- Follows a piston's ring as it retreats and presses a switch plunger. One per sensor, 600 sensors a year.
- Datum: the ring's flat underside. Its opening is 30.4 mm, 30.8 mm at the chamfer. The plate is held up against this face.
- Plunger: on the axis, tip 2 mm above datum, 2 mm of stroke. It must move as soon as the ring does.
- Above the ring's opening stands a fixed post, 30 mm across, its end 3.5 mm above datum. The plate must land there before the plunger runs out of stroke.
- Two fixed pins, 5 mm in diameter, pass through at 8.7 mm either side of the axis; the plate slides on them.
- A coil spring, 26.4 mm outside, pushes from below with about 5 N.
- Around the plate is a 35.6 mm hollow that moves and tilts.
- Greasy, otherwise dry.

A flat disc under the ring would reach the plunger only after 2 mm of travel, too late. So the plate is a shallow dish: its top stands 2 mm above the rim, touches the plunger at rest and lands on the post after 1.5 mm.

The dish is 29.8 mm across, 0.3 mm a side inside the ring's opening. The rim is 32.4 mm, which leaves a land 0.8 mm wide on the ring and 1.6 mm to the hollow around it.

From below, a 27 mm recess centres the 26.4 mm spring. Top and rim are 1 mm thick, ample for 5 N and light enough to follow a fast piston. Holes of 5.3 mm slide on the pins.

It is turned from 303 stainless bar and drilled, and needs no coating that could wear off.

CAD program (OpenSCAD, mm):

```openscad
// Actuation plate. A dish whose rim lies on the lobed ring; z = 0 on that rim.

$fn = 96;

STANDOFF_X = 8.7;
ACTUATOR_D = 32.4;
ACTUATOR_T = 1;
DISH_D = 29.8;
DISH_ID = 27;
DISH_H = 2;
ACTUATOR_HOLE = 5.3;
CHAMFER = 0.3;
eps = 0.01;

module dish() {
    rotate_extrude()
        polygon([
            [0, DISH_H],
            [0, DISH_H - ACTUATOR_T],
            [DISH_ID / 2, DISH_H - ACTUATOR_T],
            [DISH_ID / 2, -ACTUATOR_T],
            [ACTUATOR_D / 2, -ACTUATOR_T],
            [ACTUATOR_D / 2, 0],
            [DISH_D / 2, 0],
            [DISH_D / 2, DISH_H - CHAMFER],
            [DISH_D / 2 - CHAMFER, DISH_H]
        ]);
}

difference() {
    dish();
    for (a = [0, 180])
        rotate([0, 0, a])
            translate([STANDOFF_X, 0, 0])
                cylinder(d = ACTUATOR_HOLE, h = DISH_H + eps);
}
```
